Handle wanted for a keyboard drawer, 12 a year.

It goes on the front of a flat panel, 482 wide and 42.6 high. From the panel's centre, M4 screws come through from behind at x = −170, 0 and +170, 3 mm below the middle, and stand 5.5 mm out of the face. The operator sits in front and may take hold anywhere along the width, with either hand, from below. Design for a pull of 100 N on one hand's width, 80 mm.

Knees and sleeves pass close by, so it should stand out no more than 20 mm and have no sharp ends or corners to catch. It is seen every day beside painted panels, and touched with clean hands.

The grip should work anywhere along the drawer, so one constant section runs nearly its whole width. That suits a 6063 handle profile: saw it to 436 mm, drill and tap three holes, file the ends round, anodise.

The section is a hook, open downward. A 7 mm foot lies on the panel, and a lip 3 mm thick hangs in front of it with a 6 mm gap between. The lip reaches 4 mm lower than the foot, and there a fingertip has 13 mm between lip and panel. In all it stands out 16 mm.

The M4 threads go right through the 7 mm foot, and the screws fill 5.5 of it.

100 N at the lip's lower edge acts 13 mm from its root: 1300 / (80 × 3² / 6) = 11 MPa. Corners along the section have a 0.8 mm radius. The saw leaves the two ends square and sharp, and so they would catch and scratch. Before anodising, all their edges are filed to a 0.8 mm radius too, and the lip's lower corner at each end to 3 mm. The lip hangs 4 mm below the foot, so this corner leaves the foot whole. The program draws the filed rounds in small steps; the file makes them smooth.

CAD program (OpenSCAD, mm):

```openscad
// Shelf pull.

$fn = 96;

eps = 0.01;

pull_length = 436;
edge_r = 0.8;
corner_r = 3;  // the lip's lower corner at each end
lip_end = -12;
end_step = 7.5;  // degrees; the filed rounds of the ends are drawn in steps

function outline(lip) = [[-8, 0], [5, 0], [5, 16], [lip, 16], [lip, 13], [1, 13], [1, 7], [-8, 7]];

hole_d = 4;
hole_depth = 7;
pull_holes = [for (x = [-170, 0, 170]) [x, -3]];

// Rounds the outer corners, then the inner ones, and draws the outline in by inset.
module rounded(r, inset) {
    offset(r = -r - inset) offset(delta = r)
        offset(r = r) offset(delta = -r)
            children();
}

// How far a round of radius r falls back, at a distance t from the sawn end.
function fall(r, t) = t < r ? r - sqrt(r * r - (r - t) * (r - t)) : 0;

// The distance from the sawn end at an angle of the lip's corner.
function from_end(a) = corner_r * (1 - sin(a));

// The section at a distance t from the sawn end.
module section(t) {
    inset = fall(edge_r, t);
    rounded(edge_r, inset)
        polygon(outline(lip_end + fall(corner_r, t) - inset));
}

module drill(d, starts, depth) {
    for (p = starts)
        translate([p[0], p[1], -eps])
            cylinder(d = d, h = depth + 2 * eps);
}

difference() {
    rotate([90, 0, 90])
        for (a = [0 : end_step : 90])  // the longer, the slimmer
            linear_extrude(height = pull_length - 2 * from_end(a), center = true)
                section(from_end(a - end_step / 2));
    drill(hole_d, pull_holes, hole_depth);
}
```
